For sit-ups, a pair of foam rollers that hold the feet is set on a level arm of a power rack. This part is the foot of that attachment. The datum is the arm's centre line.

- Arm: 50 × 50 mm, powder coated, with a rubber pad on top, 42 mm wide and 6 mm thick.
- The arm has 11 mm cross holes on its centre line, at three places along it. A loose 10 mm pin holds the attachment at any of them.
- A 50 × 50 post stands on this part and carries the rollers' axle, 67 mm above the datum.
- The feet push with about 300 N along the arm.
- Set and removed by hand, without tools.
- 1,500 a year.

Lifted on from above and pinned: that is a U, turned upside down over the arm. It is 51 mm wide inside, which leaves 1 mm to slide over the coating. The web rests on the rubber, and the flat between its bends is 43 mm, just wider than the pad.

The pin holes therefore lie 25 + 6 = 31 mm from the web, with the legs running on another 19 mm. The feet's push tips the part with 300 × 67 = 20 N·m. Its 60 mm length puts the web's edge 30 mm from the pin, which turns that into about 670 N on the pad, and leaves 5 mm in front of and behind the post for the weld.

I use 4 mm S235, laser cut and bent with a gooseneck punch, since the legs are nearly as deep as the U is wide. It is powder coated after welding.

The model, in CadQuery:

```python
"""Roller saddle, drawn upside down: the web's inside, which rests on the rubber, is z = 0, and the arm's centre line lies at z = 31."""

import cadquery as cq

POST = 50
HALF = POST / 2
PLATE = 4
FIT = 1
BOLT_HOLE = 11
PAD_T = 6


def channel(inside, leg, length, t):
    """A U with the inside of its web on z = 0 and its legs pointing up, bent at a radius of one thickness."""
    outer = (
        cq.Workplane("XY", origin=(0, 0, -t))
        .box(inside + 2 * t, length, leg + t, centered=(True, True, False))
        .edges("|Y and <Z")
        .fillet(2 * t)
    )
    inner = (
        cq.Workplane("XY")
        .box(inside, length, leg, centered=(True, True, False))
        .edges("|Y and <Z")
        .fillet(t)
    )
    return outer.cut(inner)


leg = HALF + PAD_T
bolt_hole = (
    cq.Workplane("YZ", origin=(0, 0, leg))
    .circle(BOLT_HOLE / 2)
    .extrude(POST, both=True)
)

result = channel(POST + FIT, leg + 19, POST + 10, PLATE).cut(bolt_hole)
```
